In a forklift's mast a lift cylinder stands upright between the two rails. One part has to steady its barrel near the top and hold the fixed ends of two lift chains.

From the cylinder's axis (x across, y forward) and the underside of a steel cross-member (z = 0):
- the cross-member is 20 thick, from y = -98.5 to -78.5, and runs past on both sides;
- the barrel is 75 in diameter and must be set parallel to the rails after welding, with a key from all four sides;
- the chain anchors are M16 stems at (±94, -52), nutted above and below, each pulling upward with up to 10.9 kN;
- lugs on the moving carriage pass beyond |x| = 64, forward of y = 26.

200 a year.

One 25 mm plate of S355, laser cut and welded under the cross-member, does both jobs. The chains pull upward and so press it against the member's front edge, while the weld at the rear edge resists their tilting moment with about 14 kN for each chain. Each anchor hole is 26.5 mm ahead of the member's front face: 10.9 kN x 26.5 mm over a section 102 wide and 25 thick gives 27 MPa.

The plate's rear edge stands 10 mm behind the member's rear face, at y = -108.5. Flush with that face, it would leave the rear weld no corner to lie in. On the 10 mm ledge a 6 mm fillet fits on each side of the notch; over 102 mm it carries about 34 MPa.

The barrel passes through a 77 mm hole, with 1 mm of air all round. Four M10 threads run in from the sides at mid-thickness, each 19.5 mm long, and their set screws centre the barrel. The rear one would be hidden under the cross-member, so a 40 mm wide notch in the back edge lets the key in.

The plate is 244 wide at the anchors but steps in to 116 round the barrel. That clears the carriage's lugs by 6 mm on each side.

The model, in CadQuery:

```python
"""Ram collar. The cylinder's axis stands at x = 0, y = 1126; the top face, z = 25, lies against the cross-member's underside."""

import cadquery as cq

MAST_Y = 1108
CHANNEL_W = 121
MAST_BACK = MAST_Y - CHANNEL_W / 2
TIE_T = 20
RAM_Y = 1126
RAM_D = 75
SHEAVE_X = 72
SHEAVE_W = 44
SHEAVE_ROOT = 90
CHAIN_X, CHAIN_T = SHEAVE_X + SHEAVE_W / 2, 14
CHAIN_R = (SHEAVE_ROOT + CHAIN_T) / 2
COLLAR_T = 25


def mirrored(half):
    """An outline from its right half."""
    return [*half, *[(-p[0], *p[1:]) for p in reversed(half) if p[0]]]


COLLAR_R = 58
WELD_LEDGE = 10  # behind the cross-member, for the rear weld

back, step = MAST_BACK - TIE_T - WELD_LEDGE, RAM_Y - 26

# a third number rounds that corner
outline = mirrored([
    (20, RAM_Y - COLLAR_R, 6),
    (20, back),
    (122, back),
    (122, step, 15),
    (COLLAR_R, step, 8),
    (COLLAR_R, RAM_Y + COLLAR_R, 30),
])

collar = (
    cq.Workplane("XY")
    .polyline([p[:2] for p in outline]).close()
    .pushPoints([(0, RAM_Y)]).circle((RAM_D + 2) / 2)
    .pushPoints([(s * CHAIN_X, RAM_Y - CHAIN_R) for s in (1, -1)]).circle(17.5 / 2)
    .extrude(COLLAR_T)
)
for p in outline:
    if len(p) == 3:
        corner = cq.selectors.NearestToPointSelector((p[0], p[1], COLLAR_T / 2))
        collar = collar.edges("|Z").edges(corner).fillet(p[2])

for plane in ("YZ", "XZ"):
    # screws that set the barrel parallel to the mast
    bore = (
        cq.Workplane(plane, origin=(0, RAM_Y, COLLAR_T / 2))
        .circle(10 / 2)
        .extrude(COLLAR_R, both=True)
    )
    collar = collar.cut(bore)

result = collar
```
